Central body of a small servo, 100,000 a year. Datum: deck top z = 0, case centre x = y = 0; all axes at y = 0.

- Covers: 38.5 x 19 mm outline, meeting at z = 0 and -18.4; 2 mm screws at x ±16.9, y ±7.15. The upper is 36.3 x 16.8 mm inside, with posts of 1.9 mm radius round the screws; a lip on the lower, 16.6 mm wide, enters 0.8 mm and leaves the places of the board's notches free.
- Motor: 15.5 mm diameter, axis x 9.2, face z -1.8; nose 4.9 x 1.3; two 1.4 mm holes 9 mm apart across y. Its 3.5 mm pinion ends at z 1.9 and drives a 14.5 mm gear at x 0.8, z 0.3 to 1.5.
- Potentiometer: 10 mm square, 5 deep, axis x -9.6, face z -1.8; nose 4.9 x 1; 3.2 mm shaft upward; 2 mm screw at x -2.7.
- Output gear: 5.46 mm bore round that shaft, resting at z 4.8.
- 1.5 mm gear pins: x 0.8 from z -1; x 9.2 from z 3. Up to 75 N on the first; centres within 0.02 mm.
- Gear over the motor: 7.5 mm hollow, resting at z 6.2.
- Colour sleeve: 38.3 x 18.8 inside, below z -2.4.
- Board: top z -18.8; edge notches at (-12.6, -7.1) and (-7.5, 7.1).
- Lead grommet: 5.8 x 3 notch, low in the -x end.

The motor, the potentiometer, the output gear and the lower ends of the pins take their positions from this part, so one moulding carries their seats. Glass-filled nylon keeps the pin centres stiff, and the volume pays for the precise tool.

A 1.8 mm deck separates gears from motor. On it stands a 5.4 mm tubular boss, which leaves the output gear 0.06 mm of play and lets the potentiometer's shaft through.

The far pin stands directly over the pinion. A 7 mm tower bridges the pinion, is cut open towards the first gear, and narrows above to hold the pin. It clears the 7.5 mm hollow by 0.25 mm all round.

Below, a saddle 8 mm deep guides the motor, and two pegs stop it turning. The potentiometer's post is 0.25 mm short, so its screw clamps the body. Two ribs reach down to the board, with pegs for its notches.

The pin and nose seats centre on narrow flat lands, which give a little if a part comes tight. The body steps in under a 2.4 mm band to take the sleeve.

The part in FreeCAD (millimetres):

```python
"""Middle case."""

import FreeCAD as App
import Part
from FreeCAD import Vector
import math

CASE_L, CASE_W, CASE_R = 38.5, 19, 1
BOTTOM_H, SLEEVE_H, BAND_H = 4.4, 16, 2.4
MIDDLE_H = SLEEVE_H + BAND_H
DECK_Z = BOTTOM_H + MIDDLE_H
WALL, DRAFT = 1.1, 0.5
SLOPE = math.tan(math.radians(DRAFT))
FIT, LEAD_IN, ROOT_R = 0.05, 0.3, 0.3  # play beside a seat's lands, its chamfer, and inside corners
PLAY, END_PLAY = 0.16, 0.25  # across and along lips and pockets
SCREW_X, SCREW_Y = 16.9, 7.15  # case screws
SCREW_CLEAR_D = 2.2
SCREW_PILOT_D = 1.7
CORNERS = [(i * SCREW_X, j * SCREW_Y) for i in (-1, 1) for j in (-1, 1)]
OUTPUT_CENTRES, PIN_CENTRES = 10.4, 8.4
OUTPUT_X = -9.6
MIDDLE_X = OUTPUT_X + OUTPUT_CENTRES
MOTOR_X = MIDDLE_X + PIN_CENTRES  # the far pin stands over the motor's shaft
PIN_D, MIDDLE_PIN_L, FAR_PIN_L, PIN_TOP = 1.5, 13.8, 9.8, 12.8  # needle rollers to DIN 5402
PIN_LEAD_IN = 0.2
PIN_BOSS_D = 3.6
FIRST_Z = 0.3
SECOND_Z = 1.8
DRUM_H = 5.5
OUTPUT_HUB_Z = 2
COVER_POST_R = 1.9
SLEEVE_PROUD = 0.1
SLEEVE_T = 0.2
DECK_T, MIDDLE_POST_R = 1.8, 2
LIP_T, LIP_H, LIP_CHAMFER = 0.8, 0.8, 0.25
DECK_BOSS_D, DECK_BOSS_BORE_D, DECK_BOSS_H, RIB_T = 5.4, 3.5, 4.8, 1
TOWER_D, TOWER_H, TOWER_ROOF, TOWER_CUT, TOWER_FLAT = 7, 3.2, 1, 1.1, 1.4  # bridge over the pinion
TOWER_TOP = SECOND_Z + DRUM_H - WALL
SADDLE_H, SADDLE_X, POT_RIB_L, POT_RIB_H = 8, -4.8, 8, 2.5
MOTOR_PEG_D, MOTOR_PEG_H = 1.3, 0.8  # enter the holes in the motor's face
KEY_RIBS = [(-12.6, -1), (-7.5, 1)]  # x and side of the two ribs that key the board and hold it down
KEY_T = 1.2
KEY_Y = 5.9
KEY_PEG_Y = 7.1
KEY_PEG_H = 0.9
MOTOR_D = 15.5
MOTOR_L = 17
MOTOR_NOSE_D = 4.9
MOTOR_NOSE_H = 1.3
POT_W = 10
POT_H = 5
POT_NOSE_D = 4.9
POT_NOSE_H = 1
POT_SCREW_X = OUTPUT_X + 6.9
POT_POST_D = 3.6
MOTOR_HOLES = 9
BOARD_TOP = DECK_Z - DECK_T - MOTOR_L
NOTCH_W = 5.8
NOTCH_H = 3


def bend(x, y, r):
    """Three points of a quarter arc about (x, y), from the x side to the y side."""
    k = r * math.sqrt(0.5)
    return [(x + r, y), (x + k, y + k), (x, y + r)]


def outline(quarter, z):
    """A closed wire, symmetric about x and y, from the arcs of its first quarter and lines between them."""
    points = []
    for i, j in ((1, 1), (-1, 1), (-1, -1), (1, -1)):
        points += [Vector(i * x, j * y, z) for x, y in quarter[::i * j]]
    edges = []
    for n in range(0, len(points), 3):
        edges.append(Part.Arc(*points[n:n + 3]).toShape())
        edges.append(Part.LineSegment(points[n + 2], points[(n + 3) % len(points)]).toShape())
    return Part.Wire(edges)


def drafted_plate(length, width, r, z, h):
    """A rounded plate that narrows from z down by h."""
    wires = []
    for lean, level in ((0, z), (SLOPE * h, z - h)):
        wires.append(outline(bend(length / 2 - r, width / 2 - r, r - lean), level))
    return Part.makeLoft(wires, True, True)


def drafted_box(x, y, length, width, z, h, slope=SLOPE):
    """A block centred on (x, y) that narrows from z over the height h, which may be negative."""
    wires = []
    for lean, level in ((0, z), (slope * abs(h), z + h)):
        a, b = length / 2 - lean, width / 2 - lean
        corners = [Vector(x + i * a, y + j * b, level) for i, j in ((-1, -1), (1, -1), (1, 1), (-1, 1))]
        wires.append(Part.makePolygon(corners + corners[:1]))
    return Part.makeLoft(wires, True, True)


def round_form(*corners):
    """A body of revolution about z through (diameter, z) corners, closed on the axis."""
    points = [Vector(0, 0, corners[0][1])]
    points += [Vector(d / 2, 0, z) for d, z in corners]
    points += [Vector(0, 0, corners[-1][1]), points[0]]
    return Part.Face(Part.makePolygon(points)).revolve(Vector(0, 0, 0), Vector(0, 0, 1), 360)


def seat(d, mouth, floor, lead_in=LEAD_IN):
    """A round hole from its chamfered mouth to its floor, to be subtracted."""
    way = 1 if floor > mouth else -1
    return round_form((d + 2 * lead_in, mouth), (d, mouth + way * lead_in), (d, floor))


def snug_seat(d, mouth, floor, lead_in=LEAD_IN):
    """A seat that centres its part on narrow flat lands, which give if it comes tight; to be subtracted."""
    way = 1 if floor > mouth else -1
    low, h = min(mouth, floor), abs(floor - mouth)
    form = Part.makeCylinder(d / 2 + FIT, h, Vector(0, 0, low))
    form = form.common(Part.makeBox(d, d, h, Vector(-d / 2, -d / 2, low)))
    return form.fuse(round_form((d + 2 * lead_in, mouth), (d - 2 * FIT, mouth + way * (lead_in + FIT))))


def peg(d, length):
    """A chamfered peg that points down."""
    return round_form((d, 0), (d, LEAD_IN - length), (d - 2 * LEAD_IN, -length))


def room_plan(inset, post_r, z):
    """The case's outline set in by a wall, notched round the four screw posts."""
    quarter = bend(CASE_L / 2 - inset - ROOT_R, SCREW_Y - post_r - ROOT_R, ROOT_R)
    quarter += bend(SCREW_X, SCREW_Y, -post_r)[::-1]
    quarter += bend(SCREW_X - post_r - ROOT_R, CASE_W / 2 - inset - ROOT_R, ROOT_R)
    return outline(quarter, z)


def room(inset, post_r, mouth, floor):
    """A room of that plan, drafted from its mouth to its floor."""
    lean = SLOPE * abs(floor - mouth)
    form = Part.makeLoft([room_plan(inset, post_r, mouth), room_plan(inset + lean, post_r + lean, floor)], True, True)
    edges = [e for e in form.Edges if all(abs(v.Z - floor) < 0.001 for v in e.Vertexes)]
    return form.makeFillet(ROOT_R - FIT, edges)


def tower_room():
    """The seat of the motor's nose, and the pinion's room above it."""
    nose = MOTOR_NOSE_H + END_PLAY - DECK_T
    form = snug_seat(MOTOR_NOSE_D, -DECK_T, nose)
    return form.fuse(round_form((MOTOR_NOSE_D - 0.1, nose), (MOTOR_NOSE_D - 0.2, TOWER_H - TOWER_ROOF)))


inset = SLEEVE_T - SLEEVE_PROUD + 0.02

# Band, and the body that carries the sleeve
case = drafted_plate(CASE_L, CASE_W, CASE_R, 0, BAND_H)
case = case.fuse(drafted_plate(CASE_L - 2 * inset, CASE_W - 2 * inset, CASE_R, -BAND_H, SLEEVE_H))

# Room under the deck, and the grommet's notch
case = case.cut(room(WALL, MIDDLE_POST_R, -MIDDLE_H, -DECK_T))
case = case.cut(drafted_box(-CASE_L / 2, 0, 4 * WALL, NOTCH_W, -MIDDLE_H, NOTCH_H))

# Motor pocket: a saddle across the case and a rib on each of three walls
saddle_r = MOTOR_D / 2 + WALL
saddle_x = MOTOR_X + SADDLE_X - WALL / 2
saddle = Part.makeCone(saddle_r - SLOPE * SADDLE_H, saddle_r, SADDLE_H, Vector(MOTOR_X, 0, -DECK_T - SADDLE_H))
saddle = saddle.common(Part.makeBox(20, 40, 20, Vector(saddle_x - 20, -20, -DECK_T - 15)))
case = case.fuse([
    saddle,
    drafted_box(saddle_x, 0, WALL, CASE_W - 2 * WALL, -DECK_T, -SADDLE_H),
    drafted_box(MOTOR_X, 0, WALL, CASE_W - 2 * WALL, -DECK_T, -SADDLE_H),
    drafted_box(CASE_L / 2 - 2 * WALL, 0, 2 * WALL, WALL, -DECK_T, -SADDLE_H),
])
pocket = MOTOR_D + PLAY
motor = round_form((pocket, 0), (pocket + 2 * SLOPE * SADDLE_H, LEAD_IN - SADDLE_H), (pocket + 0.5, -SADDLE_H))
case = case.cut(motor.translated(Vector(MOTOR_X, 0, -DECK_T)))

# Pegs that clock the motor
case = case.fuse([peg(MOTOR_PEG_D, MOTOR_PEG_H).translated(Vector(MOTOR_X, side * MOTOR_HOLES / 2, -DECK_T))
                  for side in (-1, 1)])

# Ribs that stand on the board, each with a peg in a notch of its edge
foot = BOARD_TOP - DECK_Z
for reach, bottom in ((CASE_W / 2 - WALL / 2, -MIDDLE_H + END_PLAY), (KEY_PEG_Y + KEY_T / 2, foot)):
    case = case.fuse([drafted_box(x, side * (KEY_Y + reach) / 2, KEY_T, reach - KEY_Y, bottom, -DECK_T - bottom, -SLOPE)
                      for x, side in KEY_RIBS])
case = case.fuse([peg(KEY_T - FIT, KEY_PEG_H).translated(Vector(x, side * KEY_PEG_Y, foot)) for x, side in KEY_RIBS])

# Ribs that clock the potentiometer, and the post for its screw
case = case.fuse([drafted_box(OUTPUT_X, side * (POT_W + RIB_T + PLAY) / 2, POT_RIB_L, RIB_T, -DECK_T, -POT_RIB_H)
                  for side in (-1, 1)])
post_end = END_PLAY - DECK_T - POT_H  # short, so that the screw's head bears on the potentiometer
post = round_form((POT_POST_D, -DECK_T), (POT_POST_D - 2 * SLOPE * POT_H, post_end))
case = case.fuse(post.translated(Vector(POT_SCREW_X, 0, 0)))
case = case.cut(seat(SCREW_PILOT_D, post_end, -DECK_T + 0.8, 0.2).translated(Vector(POT_SCREW_X, 0, 0)))

# On the deck: the lip for the gear cover, the output boss with its ribs, the middle pin's boss
lip = Part.Face(room_plan(WALL + PLAY / 2, COVER_POST_R + PLAY / 2, 0)).extrude(Vector(0, 0, LIP_H))
lip = lip.cut(Part.Face(room_plan(WALL + PLAY / 2 + LIP_T, COVER_POST_R + PLAY / 2 + LIP_T, 0)).extrude(Vector(0, 0, LIP_H)))
lip = lip.Solids[0]
lip_top = max(lip.Faces, key=lambda f: f.CenterOfMass.z)
lip = lip.makeChamfer(LIP_CHAMFER, lip_top.OuterWire.Edges)
rib_l = CASE_W - 2 * (WALL + LIP_T)
boss = round_form((DECK_BOSS_D + 2 * ROOT_R, 0), (DECK_BOSS_D + 0.04, ROOT_R), (DECK_BOSS_D, OUTPUT_HUB_Z),
                  (DECK_BOSS_D, DECK_BOSS_H - LEAD_IN), (DECK_BOSS_D - 2 * LEAD_IN, DECK_BOSS_H))
case = case.fuse(lip)
case = case.fuse(Part.makeBox(RIB_T, rib_l, LIP_H, Vector(OUTPUT_X - RIB_T / 2, -rib_l / 2, 0)))
case = case.fuse(boss.translated(Vector(OUTPUT_X, 0, 0)))
bore = round_form((DECK_BOSS_BORE_D + 0.1, -DECK_T), (DECK_BOSS_BORE_D, DECK_BOSS_H))
case = case.cut(bore.translated(Vector(OUTPUT_X, 0, 0)))
case = case.cut(snug_seat(POT_NOSE_D, -DECK_T, POT_NOSE_H - DECK_T + PLAY).translated(Vector(OUTPUT_X, 0, 0)))
case = case.fuse(Part.makeCylinder(PIN_BOSS_D / 2, FIRST_Z, Vector(MIDDLE_X, 0, 0)))
case = case.cut(snug_seat(PIN_D, FIRST_Z, PIN_TOP - MIDDLE_PIN_L, PIN_LEAD_IN).translated(Vector(MIDDLE_X, 0, 0)))

# Tower over the pinion, open toward the first gear; it carries the far pin
for d, cut, z0, z1 in ((TOWER_D, TOWER_CUT, 0, TOWER_H), (PIN_BOSS_D + 0.2, TOWER_FLAT, TOWER_H - TOWER_ROOF, TOWER_TOP)):
    h = z1 - z0
    tower = Part.makeCone(d / 2, d / 2 - SLOPE * h, h, Vector(MOTOR_X, 0, z0))
    case = case.fuse(tower.common(drafted_box(MOTOR_X - cut + d, 0, 2 * d, 2 * d, z0, h)))
case = case.cut(tower_room().translated(Vector(MOTOR_X, 0, 0)))
case = case.cut(snug_seat(PIN_D, TOWER_TOP, PIN_TOP - FAR_PIN_L, PIN_LEAD_IN).translated(Vector(MOTOR_X, 0, 0)))

# Screw holes, drawn from both ends
mouth = SCREW_CLEAR_D + SLOPE * MIDDLE_H
screw_hole = round_form((mouth, 0), (SCREW_CLEAR_D, -MIDDLE_H / 2), (mouth, -MIDDLE_H))
case = case.cut([screw_hole.translated(Vector(x, y, 0)) for x, y in CORNERS])

result = case.removeSplitter()
Part.show(result)
```
